On the underside of a camera drone, a thumb must reach a small switch inside the floor. Design the piece between them, measuring from the floor's inner face with up as positive.

- The floor is 1.1 mm thick and has a 7.3 mm round hole.
- The switch hangs above the hole's centre. Its 1.6 mm plunger ends at 2.4 mm and travels 0.25 mm.
- The key must not press the switch at rest, and must not fall out.
- It should be easy to find by touch, but the ground is only 2 mm below the floor's outside.
- A lamp beside the switch has to be seen from outside.
- It sees dust, skin grease and thousands of presses.
- 50,000 a year.

The lamp settles the material: clear silicone lets its light through, so no separate window is needed. It is also soft to the thumb and is moulded in one piece.

A 7 mm plug fills the hole with 0.15 mm of play all round. It stands 0.6 mm proud of the outside, which a thumb can find and which stays 1.4 mm off the ground. A 10 mm flange, 0.6 mm thick, rests on the inside of the floor and keeps the key from dropping out.

Above it, a 2.5 mm stem reaches to 2.1 mm, 0.3 mm short of the plunger, so the switch is free at rest. A full press is 0.3 + 0.25 = 0.55 mm. A rigid key would then still stand 0.05 mm proud, but silicone gives. At about 2 N, usual for so small a switch, the stem carries 2 / 4.9 = 0.41 MPa; with a modulus near 2.5 MPa its 1.5 mm shorten by some 0.2 mm, and the narrower plunger may dent its end by up to 0.4 mm more. So the key's face ends roughly 0.2 to 0.6 mm inside its hole. A thumb tip of 10 mm radius dips 3.65² / 20 = 0.7 mm into a 7.3 mm hole, so it can still finish the press. The mould parts at the flange.

CAD program (CadQuery, mm):

```python
"""Power key."""

import cadquery as cq

POD_BOTTOM = 2
POST_TOP = 7.4
TUB_WALL = 1.1
FLOOR_Z = POD_BOTTOM + TUB_WALL
KEY_D = 7
KEY_PROUD = 0.6
KEY_PLAY = 0.3
SWITCH_H = 1.9

key = (
    cq.Workplane("XY", origin=(0, 0, -TUB_WALL - KEY_PROUD))
    .circle(KEY_D / 2)
    .extrude(TUB_WALL + KEY_PROUD)
    .faces(">Z")
    .workplane()
    .circle((KEY_D + 3) / 2)
    .extrude(0.6)
    .faces(">Z")
    .workplane()
    .circle(2.5 / 2)
    .extrude(POST_TOP - SWITCH_H - KEY_PLAY - FLOOR_Z - 0.6)
)

result = key
```
